Grit and a running chain would soon chew the aluminium spacers that set our sewer crawler's track width. Design the replaceable guard for the lower part of a spacer's outer face.

Datum: the spacer's screw axis on that face; x along the crawler, y up, in mm. The face is 172 long, centred, and ends at y = −20, with its lower corners cut off 14 along and 8 up. Three lands stand 3 proud above y = −8, and the next part bears on them, so the guard must stay below their height. The ends of the chain's pins pass 4.15 from the face. The spacer has M3 threads at x = ±56, y = −14. The tips of M5 tow screws come up to the face at x = ±67, y = −13 and need clearance. Either side of the crawler uses the same piece. Loads are rubbing only. Quantity: 1,200 a year.

This is a flat wearing part, so I cut it by laser from 304 stainless sheet and countersink it. Sheet of 2.5 mm stays 0.5 mm below the lands and 1.65 mm clear of the passing pins.

The outline follows the spacer's face, with the same cut corners, and stops at y = −8.2, just under the lands. That makes it 11.8 mm high. Two countersunk M3 screws hold it. Their sinks are 1.7 mm deep, so the heads lie flush and the sheet still has a straight land beneath them. About 2.4 mm of metal remains between each sink and the nearest edge.

The holes for the tow screws are 5.5 mm, so a tip that stands slightly proud does not lift the strip. Everything is symmetrical about the middle, and one piece serves port and starboard.

The model, in CadQuery:

```python
"""Adapter strip."""

import cadquery as cq

CLEAR = {3: 3.4, 4: 4.5, 5: 5.5, 6: 6.6}
SINK = {3: 6.72, 5: 11.2, 6: 12.6}  # countersinks for ISO 10642 M3 and M5, ISO 7046 M6
LAND_FOOT = -8
ADAPTER_L = 172
ADAPTER_FOOT = -20
END_CUT = (14, 8)
TOW_SCREWS = (-67, 67)
TOW_Z = ADAPTER_FOOT + 7
STRIP_T = 2.5
STRIP_SCREW_Z = -14
ADAPTER_STRIP_SCREWS = (-56, 56)


def side_strip(length, screws, cut_l, cut_h):
    half = length / 2
    return (
        cq.Workplane("XY")
        .polyline([
            (cut_l - half, ADAPTER_FOOT),
            (half - cut_l, ADAPTER_FOOT),
            (half, ADAPTER_FOOT + cut_h),
            (half, LAND_FOOT - 0.2),
            (-half, LAND_FOOT - 0.2),
            (-half, ADAPTER_FOOT + cut_h),
        ])
        .close()
        .extrude(STRIP_T)
        .faces(">Z")
        .workplane(origin=(0, 0, STRIP_T))
        .pushPoints([(x, STRIP_SCREW_Z) for x in screws])
        .cskHole(CLEAR[3], SINK[3], 90)
    )


result = (
    side_strip(ADAPTER_L, ADAPTER_STRIP_SCREWS, *END_CUT)
    .faces(">Z")
    .workplane(origin=(0, 0, STRIP_T))
    .pushPoints([(x, TOW_Z) for x in TOW_SCREWS])  # room for the tow screws' tips
    .hole(CLEAR[5])
)
```
